Cover the belt that drives a robot's wrist, on the right cheek of the forearm.

Origin: the wrist's bending axis on the cheek's milled face; x forward along the forearm, z up. M3 threads lie at (−174.5, 0), (−120.7, 45.8), (−48.7, 42.1), (−120.9, −53.5) and (−49.8, −46.7). The cheek's face is round in front, 46 mm in radius about the origin, and grows to 120 mm high at x = −181.5, where it ends. The elbow's end face lies at x = −183, and the forearm rolls against it. A foam gasket, squeezed to 1 mm, goes under the rim.

Two wheels turn inside, at the origin and at (−107, −12), within 25 mm of their axes. Under the first, the reducer's fixed flange lies on the cheek, 80 mm across; with its screw heads it stands 9 mm high. The highest screw head stands 23.7 mm off the cheek. When the arm folds, the forearm rolls in a hollow of the upper arm, so nothing may stand more than 29 mm off the cheek. IP40; 400 a year.

Room is the difficulty: 23.7 mm of machinery under a 29 mm ceiling. A 2.5 mm wall of ABS puts the inside at 24.5 mm and the outside at 27 mm. That leaves 0.8 mm over the highest screw head and 2 mm below the limit. The inner gap is tight, so first mouldings should be tried over a running belt.

An injection moulding holds a thin, evenly curved wall, and the volume pays for a straight-pull tool gated at the rim. The sides curve in strongly toward the top, which helps the forearm roll in its hollow.

At the rear the cover ends at x = −181.5 in a closed wall of its own, 1.5 mm from the elbow, drafted like the sides. Dust therefore meets a wall at the turning joint.

Five wells with 3 mm floors hold the M3 heads. Steel sleeves through floor and gasket carry the clamping load, so the thin rim is not crushed.

CAD program (CadQuery, mm):

```python
"""Right forearm cover.

The brief's origin, the wrist's axis on the cheek's face, lies at (420, -37, 0) here; the cover stands out toward -y.
"""

import math
import cadquery as cq

FOREARM = 420
DRAFT = 1.5
GASKET = 1
HEAD = {3: 5.5, 4: 7, 5: 8.5, 6: 10, 8: 13, 12: 18}
SLEEVE = {3: 4.5, 4: 6}  # outer diameters of the steel sleeves under the covers' screws


def polar(length, degrees):
    """A step in the outline's plane, xz."""
    return cq.Vector(length * math.cos(math.radians(degrees)), 0, length * math.sin(math.radians(degrees)))


def tangent(a, b):
    """The angle of the outward normal of the line that runs from one circle (u, v, radius) of an outline to the next."""
    du, dv = b[0] - a[0], b[1] - a[1]
    return math.degrees(math.atan2(dv, du) - math.acos((a[2] - b[2]) / math.hypot(du, dv)))


FORE_HALF = 64
FORE_EDGE = 40
SEAM = 237
SEAM_GAP = 1.5
FORE_START = SEAM + SEAM_GAP
FORE_FACE = 37
FORE = [(FOREARM, 0, 49), (170, 24, 38), (170, -34, 38), (340, -20, 40)]
FORE_SCREWS = [(FORE_START + 7, 0), (300, 60), (300, -66), (372, 56), (372, -60)]


def outline(circles, inset, level):
    """A closed run of arcs and tangents round the circles, drawn in by inset, at y = -level."""
    normals = [tangent(a, b) for a, b in zip(circles, circles[1:] + circles[:1])]
    circles = [(cq.Vector(u, -level, v), r - inset) for u, v, r in circles]
    edges = []
    for k, (centre, r) in enumerate(circles):
        come, go, (onward, ro) = normals[k - 1], normals[k], circles[(k + 1) % len(circles)]
        sweep = (go - come) % 360
        edges.append(cq.Edge.makeThreePointArc(*(centre + polar(r, t) for t in (come, come + sweep / 2, go))))
        edges.append(cq.Edge.makeLine(centre + polar(r, go), onward + polar(ro, go)))
    return cq.Wire.assembleEdges(edges)


def on_rim(circles, inset, points):
    """Each point outside, moved onto the line that runs inset inside the outline."""
    moved = []
    for u, v in points:
        gaps = []
        for a, b in zip(circles, circles[1:] + circles[:1]):
            normal = polar(1, tangent(a, b))
            gaps.append(((u - a[0]) * normal.x + (v - a[1]) * normal.z - (a[2] - inset), normal))
        gap, normal = max(gaps, key=lambda g: g[0])
        moved.append((round(u - gap * normal.x, 1), round(v - gap * normal.z, 1)))
    return moved


def pillow(circles, rise, edge, power=3.5, wall=0.0):
    """The outline at y = 0, crowned over to a flat at y = -rise. With wall: the room inside."""
    least, lean = 0.35, math.tan(math.radians(DRAFT))
    top = (1 - least**power) ** (1 / power)
    shares = [top * (1 - (1 - k / 200) ** 2) for k in range(201)]
    fine = [(edge * (1 - (1 - s**power) ** (1 / power)) + lean * rise * s, rise * s / top) for s in shares]
    run = [0.0]
    for a, b in zip(fine, fine[1:]):
        run.append(run[-1] + math.dist(a, b))
    wires = []
    for k in range(10):
        i = min(range(201), key=lambda n: abs(run[n] - run[-1] * k / 9))
        before, after = fine[max(i - 1, 0)], fine[min(i + 1, 200)]
        along = cq.Vector(after[0] - before[0], after[1] - before[1], 0).normalized()
        level = 0 if k == 0 else rise - wall if k == 9 else fine[i][1] - wall * along.x
        wires.append(outline(circles, fine[i][0] + wall * along.y, level))
    return cq.Workplane(obj=cq.Solid.makeLoft(wires))


def spun(profile):
    """A half section (r, height), turned about an axis that points toward -y."""
    return cq.Workplane("XY").polyline([(r, -h) for r, h in profile]).close().revolve(360, (0, 0, 0), (0, 1, 0))


FORE_RIM = [FORE_SCREWS[0], *on_rim(FORE, 9.5, FORE_SCREWS[1:])]
RIM_Y = -(FORE_FACE + GASKET)
WELL_FLOOR = 3


def zone(end, wall):
    """All over the rim's plane up to an end wall at x = end, which leans in by the draft."""
    low = -0.5 * bool(wall)
    high = low + 100
    lean = math.tan(math.radians(DRAFT))
    return (
        cq.Workplane("XY")
        .polyline(
            [
                (end + wall + lean * low, RIM_Y - low),
                (700, RIM_Y - low),
                (700, RIM_Y - high),
                (end + wall + lean * high, RIM_Y - high),
            ]
        )
        .close()
        .extrude(200, both=True)
    )


def forearm_cover(m=3):
    outside, room = (
        pillow(FORE, FORE_HALF, FORE_EDGE, wall=wall).intersect(zone(FORE_START, wall)) for wall in (0, 2.5)
    )
    r = HEAD[m] / 2 + 0.5
    well = spun([(0, -2), (SLEEVE[m] / 2, -2), (SLEEVE[m] / 2, WELL_FLOOR), (r, WELL_FLOOR), (r + 0.6, 45), (0, 45)])
    foot = r + 2.2
    boss = spun([(0, -2), (foot, -2), (foot + 47 * math.tan(math.radians(1)), 45), (0, 45)])
    for x, z in FORE_RIM:
        outside = outside.cut(well.translate((x, RIM_Y, z)))
        room = room.cut(boss.translate((x, RIM_Y, z)))
    return outside.cut(room)


result = forearm_cover()
```
